This cover closes the battery space of a box that hangs under a luggage cart's deck. Drinks spilled on the deck can run down onto it. Datum: the battery's centre, x across, y rearward, in mm.
- It lies on the box's top edge and holds down a 5.1 kg battery through two foam pads at x ±107, y 0, also when the box is turned over on the bench.
- The walls under its front and rear edges have their outer faces about 84 from the datum. Water must not run in over them.
- The box's four M5 hanging screws pass up through it into the frame at x ±155, y -44 and +66, and clamp it.
- Two 3.5 mm screws at x ±153, y +11 keep it on while the box is off the cart.
- Beside its front corners, ribs of the frame about 3 mm thick hang to 6 mm below its underside. On each side one slants from x 149, y -95 to x 215, y -44, and one runs along x 167.5 as far back as y -44. A third runs across at y -95, from x 100 outward, and where the slanting one starts from it a round boss 15 mm across hangs as deep.
- 2,000 a year.

Turned over, the battery puts its 50 N on this cover, and the four hanging screws squeeze it hard. Steel takes that clamping without creep, and it won't burn above a battery. I use 1 mm galvanised sheet, laser-cut, with two bends on the brake.

A lip 12 mm deep turns down at the front and at the rear. Its outer face lies 87 mm from the battery's centre, so it hangs outside the wall with 1 to 3 mm between them, and water drips off beyond the wall. The lips also stiffen the sheet across its width.

The plate is 326 mm wide and reaches past the hanging screws; its front corners taper in, clear of the frame's ribs and bosses. The holes for those M5 screws are 6.6 mm, so the cover, first fixed by its own two screws, doesn't fight the frame's threads.

The part in OpenSCAD (millimetres):

```openscad
// Battery cover. Holds the battery down and sheds water over the housing's walls.
// The battery's centre lies at x = 0, y = 159 here; z = 0 is the plate's underside.

$fn = 96;
eps = 0.01;

SIDES = [1, -1];  // copy 1 of a pair lies at +x
CLEAR_6 = 6.6;    // clearance holes
CLEAR_3_5 = 4;
COVER_T = 1;
TUB_X = 144;
TUB_SCREWS = [for (s = SIDES, y = [115, 225]) [s * 155, y]];
COVER_Y = [72, 246];
COVER_LIP = 12;
COVER_SCREWS = [for (s = SIDES) [s * 153, 170]];

y0 = COVER_Y[0];
y1 = COVER_Y[1];
bend = 2 * COVER_T;
wide = TUB_SCREWS[0][0] + 8;
corner_r = 4;


// The plate's plan: square corners at the narrow front, round ones elsewhere.
module plate_plan() {
    front = [TUB_X + 3, y0 + bend];
    shoulder = TUB_SCREWS[0][1] - 11;
    turn = atan((wide - front[0]) / (shoulder - front[1]));

    hull() {
        translate([-front[0], front[1]])
            square([2 * front[0], eps]);
        for (s = SIDES, y = [shoulder + corner_r * tan(turn / 2), y1 - bend - corner_r])
            translate([s * (wide - corner_r), y])
                circle(corner_r);
    }
}


// A block from low to high, with its two upper corners rounded to r.
module round_topped(low, high, r) {
    hull() {
        translate(low)
            square([high[0] - low[0], high[1] - r - low[1]]);
        for (x = [low[0] + r, high[0] - r])
            translate([x, high[1] - r])
                circle(r);
    }
}


// The bent sheet's section, with a lip down at each end.
module folded() {
    difference() {
        round_topped([y0, -COVER_LIP], [y1, COVER_T], bend);
        round_topped([y0 + COVER_T, -COVER_LIP - eps], [y1 - COVER_T, 0], bend - COVER_T);
    }
}


module holes(places, d) {
    for (p = places)
        translate([p[0], p[1], -eps])
            cylinder(d = d, h = COVER_T + 2 * eps);
}


module cover() {
    difference() {
        union() {
            linear_extrude(COVER_T)
                plate_plan();
            rotate([90, 0, 90])
                linear_extrude(2 * (TUB_X - 8), center = true)
                    folded();
        }
        holes(TUB_SCREWS, CLEAR_6);
        holes(COVER_SCREWS, CLEAR_3_5);
    }
}


cover();
```
